We need 100,000 a year of the last gear in a small servo, which drives the horn with 1.99 N m at stall under 100 N of side pull. Heights are from the underside of the lower bearing: that bearing (6 x 13 x 3.5 mm) sits on a fixed spigot at 0, an upper one (6 x 10 x 2.5) is held in the housing at 7.9, a 13-tooth, module 0.4 pinion shifted +0.4 meshes at 11 mm centres from 1.5 to 5.1 under a 14.8 mm wheel, and the horn has a 25-tooth, 5.95 mm spline and an M3 screw, with its top at 15.2. It also turns a sensor through a plastic key, 3.2 x 4.2 x 3.6 mm, that starts at 3.6, and must stop 94 degrees each way against two housing posts, hollowed for a 2.4 mm pin at 6.35 mm radius from 5.2 up.

Teeth, spline, a key pocket and an off-centre stop pin cannot all be turned and hobbed in one piece, so the gear is metal injection moulded, in stainless 420 that hardens. The M3 thread is tapped, and the bearing faces are ground.

The centres give 42 teeth. Stall puts 1.99 / 0.0084 = 237 N on them; over 3.3 mm in mesh that is about 600 MPa at the root, hence hard steel and rounded roots.

The lower bearing's outer ring fits inside the gear, 0.01 mm tight, with a plain skirt 1.4 mm high under the teeth to hold it. This puts the middle of the bearing only 1.4 mm below that of the mesh. A 6.8 mm collar gives the key pocket at least 0.9 mm of wall and ends 0.15 mm below the upper bearing, as end float.

The stop pin takes 313 N about 1.7 mm above the gear, or 390 MPa at its root.

The model, in CadQuery:

```python
"""Output gear.

HEIGHT and the constants ending in _Z or _TOP count from the servo's base, 29 mm below the underside of the lower bearing; the part itself has its origin at that underside.
"""

import math
import cadquery as cq

HEIGHT = 44.2
LEAD_IN = 0.3
STAGE_4 = (0.4, 13, 42)  # module, teeth of the pinion, teeth of this gear
PRESSURE_ANGLE, SHIFT, BACKLASH = 20, 0.4, 0.02  # pinions are shifted out, wheels in
END_FLOAT = 0.15  # of each gear, so that the case screws put no load on gears or bearings
OUTPUT_Z, SKIRT_D, SKIRT_L, OUTPUT_FACE, COLLAR_D = 29, 15.4, 1.4, 3.4, 6.8  # a plain skirt under the teeth holds the bearing
OUTPUT_ROOT_R = 0.3 * STAGE_4[0]  # the mould rounds the roots of the teeth, as a hob does on the other gears
SPLINE_D, SPLINE_ROOT_D, SPLINE_L, SPLINE_TEETH, SPLINE_LAND, SPLINE_CHAMFER = 5.95, 5.25, 4.2, 25, 0.1, 0.3
SPLINE_DRAFT, MIM_DRAFT = 0.2, 0.5
HORN_THREAD, HORN_TAP_DRILL, HORN_SINK = 3, 2.5, 3.6
HORN_THREAD_L, HORN_DRILL_L = 5, 6.6
UPPER_BEARING, UPPER_BEARING_Z = (6, 10, 2.5, 0.4), 36.9  # MR106: bore, outside, width and the thickness of a ring
LOWER_BEARING = (6, 13, 3.5, 0.7)  # 618/6
COLLAR_TOP = UPPER_BEARING_Z - END_FLOAT
RELIEF = 0.1
JOURNAL_PLAY = 0.02
LOWER_SEAT_PRESS = 0.01
KEY_SIZE = (3.2, 4.2)
KEY_R = 0.5
KEY_L = 3.6
KEY_Z = OUTPUT_Z + LOWER_BEARING[2] + RELIEF
STOP_PIN_D, STOP_PIN_R, STOP_PIN_TOP = 2.4, 6.35, 36.8  # moulded on the gear


def level(z, x=0):
    return cq.Workplane("XY", origin=(x, 0, z))


def tip_diameter(module, teeth, shift):
    return module * (teeth + 2 + 2 * shift)


def root_diameter(module, teeth, shift):
    return module * (teeth - 2.5 + 2 * shift)


def polar(radius, angle):
    return radius * math.cos(angle), radius * math.sin(angle)


def tooth_outline(workplane, module, teeth, shift, root_r):
    """Involute teeth, the first on +X; root_r rounds their roots."""
    alpha = math.radians(PRESSURE_ANGLE)
    base = module * teeth * math.cos(alpha) / 2
    tip = tip_diameter(module, teeth, shift) / 2
    root = root_diameter(module, teeth, shift) / 2
    foot = max(base, root)
    thickness = module * (math.pi / 2 + 2 * shift * math.tan(alpha)) - BACKLASH

    def flank(radius, middle, side):
        roll = math.acos(min(base / radius, 1))
        turn = middle + side * (thickness / (module * teeth) + math.tan(alpha) - alpha - math.tan(roll) + roll)
        return polar(radius, turn)

    # The root fillets run from the root circle to the radial part of the flanks
    pitch = 2 * math.pi / teeth
    fillet_turn = math.asin(root_r / (root + root_r))
    fillet_top = (root + root_r) * math.cos(fillet_turn)
    waist = (foot + tip) / 2

    outline = workplane.moveTo(*flank(root, fillet_turn - pitch, 1))
    for middle in (k * pitch for k in range(teeth)):
        outline = (
            outline
            .threePointArc(polar(root, middle - pitch / 2), flank(root, middle - fillet_turn, -1))
            .tangentArcPoint(flank(fillet_top, middle, -1), relative=False)
            .lineTo(*flank(foot, middle, -1))
            .threePointArc(flank(waist, middle, -1), flank(tip, middle, -1))
            .threePointArc(polar(tip, middle), flank(tip, middle, 1))
            .threePointArc(flank(waist, middle, 1), flank(foot, middle, 1))
            .lineTo(*flank(fillet_top, middle, 1))
            .tangentArcPoint(flank(root, middle + fillet_turn, 1), relative=False)
        )
    return outline.close()


def make_spline(z0, z1):
    """V-shaped teeth with a narrow land at tip and root, narrowing upwards by their draft."""
    pitch = 2 * math.pi / SPLINE_TEETH
    bottom = []
    for k in range(SPLINE_TEETH):
        for d, step in ((SPLINE_D, 0), (SPLINE_ROOT_D, 0.5)):
            for side in (-1, 1):
                turn = (k + step) * pitch + math.atan2(side * SPLINE_LAND, d)
                bottom.append(cq.Vector(*polar(math.hypot(d, SPLINE_LAND) / 2, turn), z0))

    # Each side leans inwards, so the upper corners lie where neighbouring sides meet
    up = cq.Vector(0, 0, 1)
    inset = (z1 - z0) * math.tan(math.radians(SPLINE_DRAFT))
    top = []
    for i, corner in enumerate(bottom):
        before = (corner - bottom[i - 1]).normalized()
        after = (bottom[(i + 1) % len(bottom)] - corner).normalized()
        top.append(corner + up * (z1 - z0) + up.cross(before + after) * (inset / (1 + before.dot(after))))

    outlines = [bottom, top] + [[bottom[i - 1], bottom[i], top[i], top[i - 1]] for i in range(len(bottom))]
    faces = [cq.Face.makeFromWires(cq.Wire.makePolygon(points, close=True)) for points in outlines]
    return cq.Workplane(obj=cq.Solid.makeSolid(cq.Shell.makeShell(faces)))


def turned(*corners):
    """A half section from (diameter, height) corners, revolved about Z."""
    return cq.Workplane("XZ").polyline([(d / 2, z) for d, z in corners]).close().revolve(360, (0, 0), (0, 1))


def pocket(d, mouth, floor, lead_in=LEAD_IN):
    """A round pocket with a chamfered mouth."""
    return turned((0, mouth), (d + 2 * lead_in, mouth), (d, mouth + math.copysign(lead_in, floor - mouth)), (d, floor), (0, floor))


def make_output_gear():
    """Stands on the underside of its skirt."""
    module, _, teeth = STAGE_4
    wheel_top, collar_top, tip = SKIRT_L + OUTPUT_FACE, COLLAR_TOP - OUTPUT_Z, HEIGHT - OUTPUT_Z
    spline_foot, journal = tip - SPLINE_L, UPPER_BEARING[0] - JOURNAL_PLAY
    key_floor = KEY_Z - OUTPUT_Z
    gear = level(0).circle(SKIRT_D / 2).extrude(SKIRT_L)
    gear = gear.union(tooth_outline(level(SKIRT_L), module, teeth, -SHIFT, OUTPUT_ROOT_R).extrude(OUTPUT_FACE))

    # Collar and stop pin
    for x, d, top in ((0, COLLAR_D, collar_top), (-STOP_PIN_R, STOP_PIN_D, STOP_PIN_TOP - OUTPUT_Z)):
        gear = gear.union(level(wheel_top, x).circle(d / 2).extrude(top - wheel_top, taper=MIM_DRAFT))

    # Journal and spline
    gear = gear.union(level(0).circle(journal / 2).extrude(spline_foot))
    gear = gear.union(make_spline(spline_foot, tip))
    gear = gear.cut(turned((SPLINE_D - 2 * SPLINE_CHAMFER, tip), (SPLINE_D + 2 * SPLINE_CHAMFER, tip), (SPLINE_D + 2 * SPLINE_CHAMFER, tip - 2 * SPLINE_CHAMFER)))

    # M3 thread for the horn screw
    gear = gear.cut(turned((0, tip), (HORN_SINK, tip), (HORN_THREAD, tip - (HORN_SINK - HORN_THREAD) / 2), (HORN_THREAD, tip - HORN_THREAD_L),
                           (HORN_TAP_DRILL, tip - HORN_THREAD_L), (HORN_TAP_DRILL, tip - HORN_DRILL_L),
                           (0, tip - HORN_DRILL_L - HORN_TAP_DRILL / 2 / math.tan(math.radians(70)))))

    # Seat of the lower bearing and pocket for the key
    gear = gear.cut(pocket(LOWER_BEARING[1] - LOWER_SEAT_PRESS, 0, LOWER_BEARING[2]))
    gear = gear.cut(level(0).circle(LOWER_BEARING[1] / 2 - LOWER_BEARING[3]).extrude(key_floor))
    gear = gear.cut(level(key_floor).rect(*KEY_SIZE).extrude(KEY_L).edges("|Z").fillet(KEY_R))
    width, length = KEY_SIZE
    key_mouth = cq.selectors.BoxSelector((-width, -length, key_floor - 0.05), (width, length, key_floor + 0.05), boundingbox=True)
    return gear.edges(key_mouth).chamfer(LEAD_IN)


result = make_output_gear()
```
